The lift belts of our robot turn round small rollers set inside box tubes. Please design the fixed piece that a roller turns on.

The tube is 50 mm deep outside with 2 mm walls, so 46 mm is free between them. An M5 screw crosses the tube through 5.2 mm holes and is pulled tight. The roller is 20 mm wide and centred in the tube. It has a 688 bearing (8 x 16 x 5 mm, inner ring 10.6 mm across) flush with each end. The belt wraps half round it, and each strand pulls up to 325 N, so the roller sees 650 N. Bearings and roller are put on at the bench, and the set is then slid down the tube. Ten a year.

The screw would pull the thin tube walls together, so this sleeve also has to be the strut between them. I make it 45.8 mm long, which slips into the 46 mm gap and leaves the walls little to close.

It is turned from 7075 bar with a 5.2 mm bore for the screw. One end is 10 mm in diameter for 12.9 mm. That shoulder stops the first bearing exactly where the centred roller needs it, and stays under the 10.6 mm inner ring. The rest is 8 mm with a few microns of interference, so both bearings go on from the same end and stay put.

Each bearing carries 325 N at 15.4 mm from the nearer wall, which makes 5 N m of bending. The 8 mm section with its bore has a modulus of 41 mm³, so the bending stress is about 121 MPa even without help from the screw. The clamp adds to it: at 3 N m an M5 screw pulls about 3 kN, which over the section's 29 mm² is another 103 MPa. The sum of 224 MPa is under half of the 500 MPa or so at which 7075-T6 yields. Tighten the screw to 3 N m and no more: at the 7 kN that a class 8.8 screw can pull, the 8 mm end, whose chamfer leaves a ring of 19.5 mm², would press on the aluminium wall with about 360 MPa and could dent it.

The model, in FreeCAD:

```python
"""Idler sleeve."""

import FreeCAD as App
import Part
from FreeCAD import Vector

WIDE = 50
WALL = 2
TUBE_HOLE = 5.2
STANDOFF_D = 10
LEAD_IN = 0.4
SMALL_BORE = 8
K5_FIT = 0.006
IDLER_W = 20


def turned(profile):
    """Revolves a profile of (radius, z) about z."""
    points = [Vector(r, 0, z) for r, z in profile]
    face = Part.Face(Part.makePolygon(points + points[:1]))
    return face.revolve(Vector(0, 0, 0), Vector(0, 0, 1), 360)


def stepped(steps, start=0, bore=0):
    """The profile of a shaft from its steps (diameter, length), with a lead-in at each end."""
    profile, z = [], start
    for diameter, length in steps:
        profile += [(diameter / 2, z), (diameter / 2, z + length)]
        z += length
    first, last = profile[0][0], profile[-1][0]
    return [(bore / 2, start), (first - LEAD_IN, start), (first, start + LEAD_IN), *profile[1:-1], (last, z - LEAD_IN), (last - LEAD_IN, z), (bore / 2, z)]


def make_idler_sleeve():
    """It stands between a tube's walls, and carries an idler's bearings."""
    half = WIDE / 2 - WALL - 0.1
    return turned(stepped([(STANDOFF_D, half - IDLER_W / 2), (SMALL_BORE + K5_FIT, half + IDLER_W / 2)], -half, TUBE_HOLE))


result = make_idler_sleeve()
Part.show(result)
```
